A pocket drone's nose has a gap between its frame and its top cover, and this trim band fills it round the front and both corners. From the ground and the craft's middle, the gap runs from the frame's ledge at z 35.8 to the cover's edge at z 40.6; the frame's outline passes (0, −67.8), (±17.6, −66) and (±25.9, −42.5) at the ledge and, carried on upward, (0, −69.8), (±18.5, −67.6) and (±26.5, −42.5) at z 40.6. The cover's edge, 1 mm thick, stands further out there: its outside passes (0, −71), (±18.7, −68.6) and (±26.5, −42.5). The gap ends at y −50 below and −49.5 above. Two 1.5 mm pegs stand 2 mm high on the ledge at (±14.5, −60.5), a compass sits at (0, −61, 42), and the only load is a finger's push; 60,000 a year.

With a compass some 8 mm behind it, the band has to be non-magnetic, and its curved corners suit moulding. It is a strip of PC, 1.2 mm thick measured level, and 1 mm square to its face at the middle of the nose, where it leans most.

The ledge carries it from below and the cover's edge holds it down along its whole length, so it needs no screws. Two eyes, 1.1 mm thick with 1.6 mm holes, drop over the pegs and keep it from sliding round the nose.

Its face lies 0.5 mm behind the frame's surface, so that a small misfit doesn't show as a step. The cover juts out further, though: at the middle of the nose, a band that keeps to the frame's outline ends 1.7 mm behind the cover's face and leaves a slot 0.7 mm wide between itself and the inside of the cover's edge. At z 40.6 the band therefore takes the cover's outline, which lies 1.2 mm further out at the middle and 1 mm at the corners; its face lies 0.5 mm behind both shells and its top reaches 0.5 mm under the cover's edge. Over the last 2 to 3 mm each end rises to the frame's surface and closes flush.

The nose widens upward, and so does the band. It therefore leaves a simple two-part mould, whose core forms the inside and the eyes.

The part in CadQuery (millimetres):

```python
"""Trim band of the nose."""

import math
import cadquery as cq

DRAFT = 1.0
CHIN_Z = 28.8
INSERT_Z = 35.8
NOSE_SEAM = 40.6
INSERT_END = -49.5
CHIN = [[(0, -60.5, CHIN_Z), (14.5, -59, CHIN_Z), (23.4, -40, CHIN_Z), (30.4, -15.5, CHIN_Z), (19, -3, CHIN_Z)],
        [(0, -67.8, INSERT_Z), (17.6, -66.0, INSERT_Z), (25.9, -42.5, INSERT_Z), (31.1, -15.5, INSERT_Z), (19.3, -2.5, INSERT_Z)],
        [(0, -69.8, NOSE_SEAM), (18.5, -67.6, NOSE_SEAM), (26.5, -42.5, NOSE_SEAM), (31.4, -15.5, NOSE_SEAM), (19.5, -2.2, NOSE_SEAM)]]
BAND = [*CHIN[:2], [(0, -71, NOSE_SEAM), (18.7, -68.6, NOSE_SEAM), *CHIN[2][2:]]]  # from the frame's outline at the ledge to the cover's at its edge
CHIN_LINE = [(-72, 37.5), (-58, 30.8), (-40, CHIN_Z + 0.1)]
NOSE_CORNER = 1.6
INSERT_RECESS = 0.5
INSERT_RAMP = 3.5
INSERT_PEG = (14.5, -60.5)


def whole(half):
    """A symmetric outline from its left half."""
    return [*half, *((-c[0], *c[1:]) for c in reversed(half) if c[0])]


def moved_in(corners, inset):
    """The corners of an outline that lies further in."""
    points = [cq.Vector(c[0], c[1], 0) for c in corners]
    hand = math.copysign(1, sum(a.cross(b).z for a, b in zip(points, points[1:] + points[:1])))
    out = []
    for a, b, c in zip(points[-1:] + points[:-1], points, points[1:] + points[:1]):
        u, v = (cq.Vector(0, 0, hand).cross(w.normalized()) for w in (b - a, c - b))
        out.append(b + (u + v) * (inset / (1 + u.dot(v))))
    return out


def rim(half, inset, z):
    """A ring round the body from its left half: the nose and both cheeks are arcs, the rest is straight."""
    p = moved_in(whole(half), inset)
    nose = cq.Edge.makeThreePointArc(p[-1], p[0], p[1])
    cheek = cq.Edge.makeThreePointArc(*p[1:4])
    nose_end = nose.positionAt(1 - NOSE_CORNER / nose.Length())
    cheek_end = cheek.positionAt(NOSE_CORNER / cheek.Length())

    def right(q):
        return cq.Vector(-q.x, q.y, 0)

    return (
        cq.Workplane("XY", origin=(0, 0, z))
        .moveTo(-nose_end.x, nose_end.y)
        .threePointArc(p[0], nose_end)
        .bezier([nose_end, p[1], cheek_end])
        .threePointArc(p[2], p[3])
        .lineTo(p[4].x, p[4].y)
        .lineTo(p[5].x, p[5].y)
        .lineTo(p[6].x, p[6].y)
        .threePointArc(p[7], right(cheek_end))
        .bezier([right(cheek_end), p[8], right(nose_end)])
        .close()
        .val()
    )


def nose_body(inset=0.0):
    """The nose with its leaning chin, which widens to the cover's edge; inset gives the room inside."""
    rings = [rim(ring, inset, ring[0][2]) for ring in BAND] + [rim(BAND[-1], inset - 0.02, NOSE_SEAM + 1 + inset)]
    floor = (
        cq.Workplane("YZ")
        .moveTo(*CHIN_LINE[0])
        .threePointArc(*CHIN_LINE[1:])
        .lineTo(5, CHIN_LINE[2][1])
        .lineTo(5, 50)
        .lineTo(CHIN_LINE[0][0], 50)
        .close()
        .extrude(40, both=True)
    )
    return cq.Workplane(obj=cq.Solid.makeLoft(rings, True)).intersect(floor)


def cheek_x(ring, y):
    """Half the width of a ring of the nose at y."""
    cheek = cq.Edge.makeThreePointArc(*(cq.Vector(*c) for c in ring[1:4]))
    center = cheek.arcCenter()
    return center.x + math.sqrt(cheek.radius() ** 2 - (y - center.y) ** 2)


band = nose_body(INSERT_RECESS).cut(nose_body(INSERT_RECESS + 1.2))

ramp = [(INSERT_END - INSERT_RAMP, INSERT_RECESS + 0.05), (INSERT_END, -0.05), (INSERT_END, 1.2), (INSERT_END - INSERT_RAMP, 1.2)]  # each end rises to the frame's face
ramp_wires = [
    cq.Wire.makePolygon([cq.Vector(cheek_x(ring, y) - inset, y, ring[0][2]) for y, inset in ramp], close=True)
    for ring in CHIN[1:]
]
ramp_end = cq.Workplane(obj=cq.Solid.makeLoft(ramp_wires, True))
band = band.union(ramp_end).union(ramp_end.mirror("YZ"))

# eyes for the frame's pegs
x, y = INSERT_PEG
eye = (
    cq.Workplane("XY", origin=(0, 0, INSERT_Z))
    .moveTo(x + 6, y - 7)
    .lineTo(x - 1.8, y - 7)
    .lineTo(x - 1.8, y + 1.8 - 1.5)
    .tangentArcPoint((x - 1.8 + 1.5, y + 1.8), relative=False)
    .lineTo(x + 6, y + 1.8)
    .close()
    .extrude(1.1, taper=DRAFT)
    .intersect(nose_body(INSERT_RECESS + 0.5))
)
peg = cq.Workplane(obj=cq.Solid.makeCone(1.62 / 2, 1.58 / 2, 3, cq.Vector(x, y, INSERT_Z - 1)))
band = band.union(eye).union(eye.mirror("YZ")).cut(peg).cut(peg.mirror("YZ"))

room = (
    cq.Workplane("YZ")
    .polyline([(-80, INSERT_Z), (INSERT_END - 0.6, INSERT_Z), (INSERT_END - 0.2, NOSE_SEAM - 0.05), (-80, NOSE_SEAM - 0.05)])
    .close()
    .extrude(40, both=True)
)

result = band.intersect(room)
```
